Two shielded data cables lie side by side on a flat earthed steel ramp, with their braids folded back over the jackets, and one fastener must press both braids onto the metal. The braids measure 5 to 8.5 mm across, and the two may differ in size. They run parallel, one on each side of an M3 thread in the ramp, with their centre lines 7 to 9 mm from it; the screw's head is 5.6 mm in diameter. The next pair's thread is 33.8 mm to the side, and 20 mm is free along the cables. Jackets creep over the years, and the contact must not go slack. With 12 in each panel, 360,000 are needed a year.

A rigid saddle would go slack as the jackets creep, so this one is a spring: stainless 301, 0.6 mm thick and 8 mm wide, stamped in a progressive die and tumbled to take off the burrs that could cut a braid.

It has a flat middle with a 3.4 mm hole for the screw and an arched wing on each side. Each wing rises at 55 degrees, turns over with an inside radius of 2.5 mm about 9 mm from the screw, and comes down at 45 degrees outside the cable, which keeps the braid from slipping out. A wing springs by only a few tenths of a millimetre, so on braids of unlike size the whole clamp tilts on its screw, by some 14 degrees for 5 mm beside 8.5 mm. The 3.4 mm hole leaves room for that, but the thinner braid is then pressed only about half as hard as the thicker one.

With the middle right down on the ramp, the arch is 4.2 mm high inside. That is 0.8 mm less than the smallest braid of 5 mm: the wings press before the middle touches the steel, and still do when the jacket has crept by a few tenths. This sets the length of the rising flank, 7 mm. With 7.7 mm the arch would be 4.8 mm high, and once the jacket of the thinnest cable had crept by only 0.2 mm, the contact would go slack. Over its wings the clamp is 25.5 mm wide, which leaves more than 8 mm to the next one.

CAD program (CadQuery, mm):

```python
"""Cable clamp.  It rides on two braids of 5 to 8.5 mm and presses them on the ramp."""

from math import cos, radians, sin, tan
import cadquery as cq

clamp_t = 0.6
clamp_w = 8
clamp_r = 2.5
clamp_flat, clamp_flanks = 4.4, ((7, 55), (5.8, -45))  # length and slope of a wing's two flanks


def bent(points, t, r):
    """Section of sheet t thick about a middle line, bent with the inside radius r."""
    corners = [cq.Vector(*p) for p in points]

    def side(direction):
        return cq.Vector(-direction.y, direction.x) * (t / 2)

    start = corners[0] - side((corners[1] - corners[0]).normalized())
    section = cq.Workplane("XZ").moveTo(start.x, start.y)
    # up one face of the sheet and back down the other
    for path in (corners, corners[::-1]):
        start = path[0] + side((path[1] - path[0]).normalized())
        section = section.lineTo(start.x, start.y)
        for a, b, c in zip(path, path[1:], path[2:]):
            before, after = (b - a).normalized(), (c - b).normalized()
            setback = (r + t / 2) * tan(before.getAngle(after) / 2)
            bend = b - before * setback + side(before)
            section = section.lineTo(bend.x, bend.y).tangentArcPoint(
                b + after * setback + side(after), relative=False
            )
        end = path[-1] + side((path[-1] - path[-2]).normalized())
        section = section.lineTo(end.x, end.y)
    return section.close()


def along(start, length, angle):
    return start[0] + length * cos(radians(angle)), start[1] + length * sin(radians(angle))


wing = [(clamp_flat, clamp_t / 2)]
for flank in clamp_flanks:
    wing.append(along(wing[-1], *flank))

clamp = (
    bent([(-x, z) for x, z in wing[::-1]] + wing, clamp_t, clamp_r)
    .extrude(clamp_w / 2, both=True)
    .cut(cq.Workplane("XY").circle(1.7).extrude(clamp_t))
)

result = clamp
```
